A robot's touchscreen stands on its roof, sloping down 23 degrees toward the guest, and this part closes the housing from behind and below. Datum is the middle of the screen frame's upper edge, 99 mm above the roof. The frame is 276 wide and 225 mm down the slope; its underside is 14 mm behind the face, with bosses for 3.5 mm screws at 30 and 195 down the slope, ±129 across. The display, 147 × 232 and 12 mm deep, is centred 92 mm down. Below, the part rests on a neck that slopes from 5 forward and 73 down to 65 forward and 95 down, then, from 77 forward and 99 down, on the level roof. M4 screws rise through the roof at 97 and 127 forward, ±45 across, into nuts on a bracket inside. A USB cable enters through the neck. Guests see it; 2,000 a year.

A deep, visible shell that must fit a sloping frame above and a level roof below calls for a mould. I use ABS with a 2.5 mm wall, drawn square to the screen.

A flat rim matches the frame's outline and takes its four screws through 3.8 mm holes. From the rim a belly reaches down, with room for the display and its bracket. Its sides lean in by about 8 degrees, so it leaves the mould easily, and its underside is cut to the neck's slope and the roof's level.

The bracket clamps the belly's floor against the roof, so the shell does not carry the display. The holes there are drawn with the mould, so they lean 23 degrees to the upright screws; at 5.6 mm they still let an M4 pass. A 26 mm hole passes the cable and its plug.

Inside corners along the floor and under the rim are rounded by 1.25 mm against cracks; a larger round would gather plastic and sink. The gate has its own small land on the rear edge, clear of the face on which the frame seats.

The model, in FreeCAD:

```python
"""Head back. The origin is the datum; X runs down the slope, and Z out of the screen.

HEAD, HEAD_SCREWS, HEAD_CABLE_X, NECK and PLATEAU are upright, and count from a point on the floor, 51 behind the datum and 1011 below it.
"""

import math
import FreeCAD as App
import Part
from FreeCAD import Vector

SIDES = (1, -1)
THIN = 2.5
THIN_R = THIN / 2
DRAFT = 1
LEAN = math.tan(math.radians(DRAFT))
PLATEAU = (912, -218, 223, 165, 75, 42)
HEAD = App.Placement(Vector(51, 0, 1011), App.Rotation(Vector(0, 1, 0), 23))
HEAD_L, HEAD_W, HEAD_T, CHIN_CORNER = 225, 276, 14, (18, 9)
BEZEL_SCREWS = [(x, s * 129) for x in (30, 195) for s in SIDES]
HEAD_SCREWS = [(x, s * 45) for x in (148, 178) for s in SIDES]
NECK = [(56, 938), (128, 912)]
HEAD_CABLE_X = 82
HEAD_GATE = (10, 1.5)  # a square land on the back's rear edge, where the gate is cut off


def grown(row, by):
    """An outline made larger all round."""
    return (row[0], row[1] - by, row[2] + by, row[3] + by, row[4] + by, row[5] + by)


def neighbours(points):
    """Each point with the one before it and the one after it."""
    return zip([points[-1], *points[:-1]], points, [*points[1:], points[0]])


def rounded(z, points, radii):
    """A polygon at the height z, with a radius for each corner."""
    arcs = []
    for (before, here, after), r in zip(neighbours([p + Vector(0, 0, z) for p in points]), radii):
        a, b = (before - here).normalize(), (after - here).normalize()
        angle = a.getAngle(b) / 2
        reach = r / math.tan(angle)
        middle = here + (a + b).normalize() * (r / math.sin(angle) - r)
        arcs.append((here + a * reach, middle, here + b * reach))
    edges = []
    for arc, following in zip(arcs, [*arcs[1:], arcs[0]]):
        edges.append(Part.Arc(*arc).toShape())
        edges.append(Part.LineSegment(arc[2], following[0]).toShape())
    return Part.Wire(edges)


def corners(u0, u1, v0, v1):
    return [Vector(u0, v0, 0), Vector(u1, v0, 0), Vector(u1, v1, 0), Vector(u0, v1, 0)]


def both_sides(points):
    return [Vector(x, y, 0) for x, y in points] + [Vector(x, -y, 0) for x, y in points[::-1]]


def shrunk(points, by):
    """An anticlockwise polygon with every edge moved inward."""
    result = []
    for before, here, after in neighbours(points):
        a, b = (here - before).normalize(), (after - here).normalize()
        step = Vector(-a.y - b.y, a.x + b.x, 0) * (by / (1 + a.dot(b)))
        result.append(here + step)
    return result


def outline(row):
    z, x0, x1, half, r0, r1 = row
    return rounded(z, corners(x0, x1, -half, half), [r0, r1, r1, r0])


def bore(x, y, z, d, depth):
    """A cylinder that goes down from the height z."""
    return Part.makeCylinder(d / 2, depth, Vector(x, y, z), Vector(0, 0, -1))


def head_shape(heights, taper=0):
    """The head's drafted outline between two heights; both corners of its chin are cut off."""
    (run, cut), half = CHIN_CORNER, HEAD_W / 2
    points = both_sides([(HEAD_L, half - cut), (HEAD_L - run, half), (0, half)])
    insets = [(z + HEAD_T) * LEAN + more for z, more in zip(heights, (0, taper))]
    wires = [rounded(z, shrunk(points, by), [r - by for r in (6, 10, 10, 10, 10, 6)]) for z, by in zip(heights, insets)]
    return Part.makeLoft(wires, True, True)


def in_head(x, z):
    """A point of the side view in the head's own coordinates."""
    return HEAD.inverse().multVec(Vector(x, 0, z))


def head_belly(inset=0):
    (x0, z0), (x1, z1) = NECK
    underside = [(2 * x0 - x1, 2 * z0 - z1 + inset * 1.1), (x1 + inset * 0.2, z1 + inset), (300, z1 + inset), (300, 1100), (0, 1100)]
    rows = [grown((-110, 52, 172, 108, 12, 12), -inset), grown((-HEAD_T - 1 + inset * 0.8, 5, 184, 122, 12, 12), -inset)]
    belly = Part.makeLoft([outline(row) for row in rows], True, True)
    points = [in_head(*p) + Vector(0, -150, 0) for p in underside]
    side = Part.Face(Part.makePolygon([*points, points[0]]))
    belly = belly.common(side.extrude(Vector(0, 300, 0))).removeSplitter()
    if inset:
        # all edges of the underside; the others reach up to the open top
        belly = belly.makeFillet(THIN_R, [e for e in belly.Edges if e.BoundBox.ZMax < -HEAD_T - THIN])
    return belly


back = head_shape((-HEAD_T, -HEAD_T - THIN), taper=1)
gate = Part.makeBox(THIN, HEAD_GATE[0], HEAD_GATE[1], Vector(0, -HEAD_GATE[0] / 2, -HEAD_T - HEAD_GATE[1]))
back = back.fuse(gate).removeSplitter()
back = back.fuse(head_belly()).removeSplitter()

# The edges along which the belly's walls rise from the plate
roots = [
    e for e in back.Edges
    if abs(e.CenterOfMass.z + HEAD_T + THIN) < 0.01 and 5 < e.CenterOfMass.x < 184 and abs(e.CenterOfMass.y) < 122
]
back = back.makeFillet(THIN_R, roots)
back = back.cut(head_belly(THIN))

bores = [bore(x, y, -HEAD_T, 3.8, THIN) for x, y in BEZEL_SCREWS]
bores += [bore(in_head(x, PLATEAU[0] + THIN / 2).x, y, 0, 5.6, 120) for x, y in HEAD_SCREWS]
bores.append(bore(in_head(HEAD_CABLE_X + 4, 930).x, 0, 0, 26, 120))
for hole in bores:
    back = back.cut(hole)

result = back.removeSplitter()
Part.show(result)
```
